Staff stop a waiter robot, or switch it on, at the figure's back. A recess there has a flat floor of 128 x 96 mm with an 89 mm round opening in its middle; four M4 threads lie 52 mm to each side of that middle and 36 mm above and below, 1 mm proud. Needed is the piece that carries an emergency stop (22 mm barrel, 40 mm head rising 39 mm from its mounting face, 5 mm travel) and a power button (22 mm barrel, 25 mm head). The figure's back lies 35 mm out from the floor, and the stop must stand out of it by more than its travel. A slap on the stop may reach 100 N. 120 a year.

The panel's front face decides how far the stop stands out. With the threads' heads 1 mm proud and a 2 mm sheet, the face is 3 mm above the floor. The stop's head then ends at 42 mm, 7 mm out of the back, against 5 mm of travel.

The two 22.3 mm holes are 42 mm apart, which leaves 9.5 mm between the heads. A palm spans that gap, but the stop's head, even pressed, stands 39 - 5 = 34 mm above the panel and the power button only 2.5 mm, so a palm hitting the stop clears the power button. Both switch bodies still pass the 89 mm opening.

2 mm DC01 is laser cut and powder coated yellow, as ISO 13850 asks of the background behind an emergency stop. A red coat would hide the red stop. 100 N in mid-span gives 100 x 104 / 4 = 2,600 N mm. Through a switch hole the section is 70 mm wide, so the stress is about 56 MPa.

The outline, 124 x 92 mm, leaves 2 mm all round on the recess's flat floor.

The part in FreeCAD (millimetres):

```python
"""Switch panel, powder coated yellow as the emergency stop's background; its back is z = 0, 1 mm above the recess's floor, and its front faces +z."""

import FreeCAD as App
import Part
from FreeCAD import Vector

SIDES = (-1, 1)
CLEAR = {3: 3.4, 4: 4.5, 5: 5.5, 6: 6.6, 8: 9}  # clearance holes, ISO 273 medium
PANEL_HOLE = 22.3  # IEC 60947-5-1 hole for 22 mm buttons and sockets


def grid(x, y, dx, dy):
    return [(x + i * dx / 2, y + k * dy / 2) for i in SIDES for k in SIDES]


STOP_PANEL = 2  # panel thickness that it is drawn for
EDGE_R = 6
RECESS_R = 14
PANEL_W = 124
PANEL_H = 92
PANEL_T = STOP_PANEL
PANEL_SCREWS = grid(0, 0, PANEL_W - 20, PANEL_H - 20)
STOP_Y, POWER_Y = -22, 20


def holes(shape, d, places):
    """Drills through all at places (x, y)."""
    drills = [Part.makeCylinder(d / 2, PANEL_T + 2, Vector(x, y, -1)) for x, y in places]
    return shape.cut(drills)


panel = Part.makeBox(PANEL_W, PANEL_H, PANEL_T, Vector(-PANEL_W / 2, -PANEL_H / 2, 0))
corners = [
    e
    for e in panel.Edges
    if abs(e.Vertexes[0].Z - e.Vertexes[-1].Z) > PANEL_T / 2
]
panel = panel.makeFillet(RECESS_R - EDGE_R, corners)
panel = holes(panel, CLEAR[5], PANEL_SCREWS)
panel = holes(panel, PANEL_HOLE, [(STOP_Y, 0), (POWER_Y, 0)])

result = panel
Part.show(result)
```
